Lid for the sealed electrics box of an outdoor robot. It lands on a foam gasket and is opened only by a technician.

- Base: a flat aluminium plate 322 × 554 mm. The gasket runs round its edge, 16 mm wide.
- Sixteen screws, each in a metal sleeve 6 mm across with a 9 mm flange on top, stand 5 mm in from the edge: five on each long side and three on each short side, 120 mm apart about the middle. The sleeves take the screws' force.
- Contents: above a height of 5 mm they stay within 277 × 506 mm, and at the top within 270 × 500. Lower down, the feet of the two motor drives reach 286 mm across, up to 1 mm above the gasket, and their screw heads 281 mm, up to 5 mm above it. The highest lead lies 76 mm above the gasket.
- A battery switch comes up through the lid, 80 mm right of centre and 217 mm toward the front. Its rubber grommet has a groove of 50 mm diameter, 3 mm wide.
- IP65, -10 to +45 °C, with 48 V power circuits inside, so it must not feed a fire.
- 60 a year, without injection moulds.

The gasket seals only if the rim presses evenly, so I want one skin with no seam. A hot sheet of flame-retardant ABS V0 is vacuum-formed over a raised tool, trimmed and drilled in a jig. At 60 a year a simple tool is enough, and folded sheet metal would need four sealed corners.

The sheet starts at 5 mm and thins to about 3.1, which also suits the grommet's groove. Inside, the lid is 285 × 517 mm at the foot and 77.9 mm high, about 2 mm above the highest lead. The walls draw in by 3° to release from the tool, and still clear the contents at the top. At the foot the rounded edge opens the lid to 288 mm at a height of 1 mm, which clears the drives' feet by about 1 mm on each side. Corners of 14 mm and edges of 5 mm on the inner side keep the sheet from thinning too far.

The rim lies flat on nearly 14 of the gasket's 16 mm. Its sixteen holes are 7.5 mm, which leaves 0.75 mm of play all round the sleeves with the rim set flush with the base. Plain clearance holes of 6.6 mm would leave only 0.3 mm, which is too little: from 20 down to -10 °C the ABS shrinks about 0.55 mm more than the aluminium base over the 272 mm from the middle to the end screws, so the sleeves would press on the 1.7 mm of plastic outside the holes and could crack it. Across the lid it shrinks 0.31 mm more over the 156 mm to the long sides' screws, which would also use up that play. The 0.75 mm is enough for the 0.6 mm at the screws farthest from the middle. It leaves 1.25 mm of plastic outside the holes, and the sleeves' 9 mm flanges still cover them. A 50 mm hole takes the grommet.

CAD program (FreeCAD, mm):

```python
"""Deck cover. Vacuum-formed in one skin, so that its rim presses the gasket all round.

z = 0 is the rim's underside. x = 0 is the lid's middle, and +x is the robot's left. y = 0 lies 121 mm behind the lid's middle, and -y is the front.
"""

import math

import FreeCAD as App
import Part
from FreeCAD import Vector

SIDES = (1, -1)  # left, right
DECK_W = 322
DECK_Y = (-398, 156)
DECK_L, DECK_MIDDLE = DECK_Y[1] - DECK_Y[0], sum(DECK_Y) / 2
COVER_RIM, COVER_H, COVER_T, COVER_DRAFT, COVER_R, COVER_CORNER = 18.5, 81, 3.1, 3, 5, 14  # rim and radii on the inner side; a sheet of 5 thins to this
COVER_SCREW_IN = 5
COVER_SCREW_PITCH = 120
SLEEVE_D, SLEEVE_PLAY = 6, 0.75  # play all round: by -10 °C the cover shrinks up to 0.6 more than the deck
COVER_SCREWS = [*[(side * (DECK_W / 2 - COVER_SCREW_IN), DECK_MIDDLE + k * COVER_SCREW_PITCH) for side in SIDES for k in range(-2, 3)],
                *[(k * COVER_SCREW_PITCH, DECK_MIDDLE + side * (DECK_L / 2 - COVER_SCREW_IN)) for side in SIDES for k in range(-1, 2)]]
ISOLATOR_AT = (-80, -338)
ISOLATOR_HOLE = 50


def holes(places, d):
    return [Part.makeCylinder(d / 2, COVER_H + 2, Vector(x, y, -1)) for x, y in places]


def rounded_rectangle(inset, r, z):
    """The deck's outline, drawn in by inset, with corners of radius r."""
    x, y = DECK_W / 2 - inset - r, DECK_L / 2 - inset - r
    arcs = []
    for i, (sx, sy) in enumerate(((1, 1), (-1, 1), (-1, -1), (1, -1))):
        circle = Part.Circle(Vector(sx * x, DECK_MIDDLE + sy * y, z), Vector(0, 0, 1), r)
        arcs.append(circle.toShape(i * math.pi / 2, (i + 1) * math.pi / 2))
    edges = []
    for i, arc in enumerate(arcs):
        following = arcs[(i + 1) % 4]
        edges += [arc, Part.LineSegment(arc.Vertexes[-1].Point, following.Vertexes[0].Point).toShape()]
    return Part.Wire(edges)


def cover_form(skin, base):
    """The cover's inner face, or one that lies skin outside it, on a slab that reaches base below the rim."""
    height = COVER_H - COVER_T
    top = skin + height
    draw_in = height * math.tan(math.radians(COVER_DRAFT))
    form = Part.makeLoft([rounded_rectangle(COVER_RIM - skin, COVER_CORNER + skin, skin),
                          rounded_rectangle(COVER_RIM - skin + draw_in, COVER_CORNER + skin - draw_in, top)], True, True)
    form = form.makeFillet(COVER_R + skin, [e for e in form.Edges if abs(e.CenterOfMass.z - top) < 0.01])

    slab = Part.Face(rounded_rectangle(0, 6, skin)).extrude(Vector(0, 0, -skin - base))
    form = form.fuse(slab).removeSplitter()
    inset = COVER_RIM - COVER_R  # between the slab's edge and the foot of the walls
    foot = [e for e in form.Edges
            if abs(e.CenterOfMass.z - skin) < 0.01
            and abs(e.CenterOfMass.x) < DECK_W / 2 - inset
            and abs(e.CenterOfMass.y - DECK_MIDDLE) < DECK_L / 2 - inset]
    return form.makeFillet(COVER_R - skin, foot)


cover = cover_form(COVER_T, 0).cut(cover_form(0, COVER_T))
cover = cover.cut(holes(COVER_SCREWS, SLEEVE_D + 2 * SLEEVE_PLAY) + holes([ISOLATOR_AT], ISOLATOR_HOLE))

result = cover
Part.show(result)
```
